Inside a control cabinet, a door stay slides on a fixed pivot that must stand clear of the cabinet's floor. The pivot is a shoulder screw with an M4 stud 8 mm long, and its seat has to lie 28.5 mm above the floor's inner face. The floor is 1.5 mm sheet with M4 screws coming up through it, 33 mm to each side of the pivot. When somebody pushes the open door too far, the stay pulls the pivot level with 150 N: 130 N along the line of those screws and 73 N across it. A hundred cabinets are built a year.

A single folded post would bend with 130 N × 28 mm = 3,640 N·mm. In a 2 mm strip 24 mm wide that is 228 MPa, too much for mild sheet. A bridge on two legs at least halves it, to about 115 MPa, even if its feet hold no moment. So the bracket is a hat shape: a top of 50 mm, two legs and two feet, bent from DC01 in four folds. The pull across meets the legs edgewise, where they are stiff.

Two millimetres holds fewer than three turns of M4, so the top has a plain 4.1 mm hole and a nut goes underneath, where the bridge leaves room. The close hole keeps the stud from shifting. The feet have 4.5 mm holes, which take up small errors in the floor.

It is cut by laser, tumbled to take off the burrs, and zinc plated.

The part in build123d (millimetres):

```python
"""Stay bracket; z = 0 is the pivot's seat, and the floor's inner face lies at z = -28.5."""

from build123d import *

DOWN = (0, 0, -1)
RIGHT = (1, 0, 0)
BACK = (0, 1, 0)
SIDES = (1, -1)  # right, left
CLEARANCE = {3: 3.4, 4: 4.5, 5: 5.5, 6: 6.6, 8: 9}
CAB_T = 1.5
STAY_Z = 30
STAY_BRACKET = (50, 24)
STAY_BRACKET_T = 2
STAY_FOOT = 16
STAY_SCREW_X = [s * (STAY_BRACKET[0] + STAY_FOOT) / 2 for s in SIDES]
ON_BASE = (Align.CENTER, Align.CENTER, Align.MIN)


def facing(at, way, x=None):
    """A place at a point, with its z along a way."""
    return Plane(at, x_dir=x or (BACK if abs(way[0]) > 0.9 else RIGHT), z_dir=way).location


def holes(points, way, d, depth):
    with Locations(*[facing(at, way) for at in points]):
        Cylinder(d / 2, depth, align=ON_BASE, mode=Mode.SUBTRACT)


def outline(plane, corners):
    """A sketch through corners (u, v), or (u, v, radius) where they are rounded."""
    with BuildSketch() as sketch:
        Polygon(*[c[:2] for c in corners], align=None)
        for c in corners:
            if len(c) > 2:
                fillet(sketch.vertices().sort_by_distance((c[0], c[1], 0))[0], c[2])
    return plane * sketch.sketch


def prism(plane, corners, length, mode=Mode.ADD):
    extrude(outline(plane, corners), length, dir=plane.z_dir, mode=mode)


def folded(plane, path, t, length, radius=None):
    """Folded sheet: the metal lies to the left of the path; the inside radius is one thickness if not given."""
    radius = radius or t
    ways = [(Vector(b) - Vector(a)).normalized() for a, b in zip(path, path[1:])]
    lefts = [Vector(-w.Y, w.X) * t for w in ways]
    near, far = [path[0]], [tuple(Vector(path[0]) + lefts[0])[:2]]
    for k, corner in enumerate(path[1:-1]):
        outside = ways[k].cross(ways[k + 1]).Z > 0
        near.append((*corner, radius + t * outside))
        mitre = (lefts[k] + lefts[k + 1]) / (1 + ways[k].dot(ways[k + 1]))
        far.append((*tuple(Vector(corner) + mitre)[:2], radius + t * (not outside)))
    prism(plane, [*near, path[-1], tuple(Vector(path[-1]) + lefts[-1])[:2], *far[::-1]], length)


(w, length), low = STAY_BRACKET, CAB_T + STAY_BRACKET_T - STAY_Z
half = [(w / 2 + STAY_FOOT, low), (w / 2, low), (w / 2, 0)]
with BuildPart() as part:
    folded(Plane.XZ.offset(-length / 2), [(s * x, z) for s in SIDES for x, z in half[::s]], STAY_BRACKET_T, length)
    holes([(0, 0, 0)], DOWN, 4.1, STAY_BRACKET_T)
    holes([(x, 0, low) for x in STAY_SCREW_X], DOWN, CLEARANCE[4], STAY_BRACKET_T)

result = part.part
```
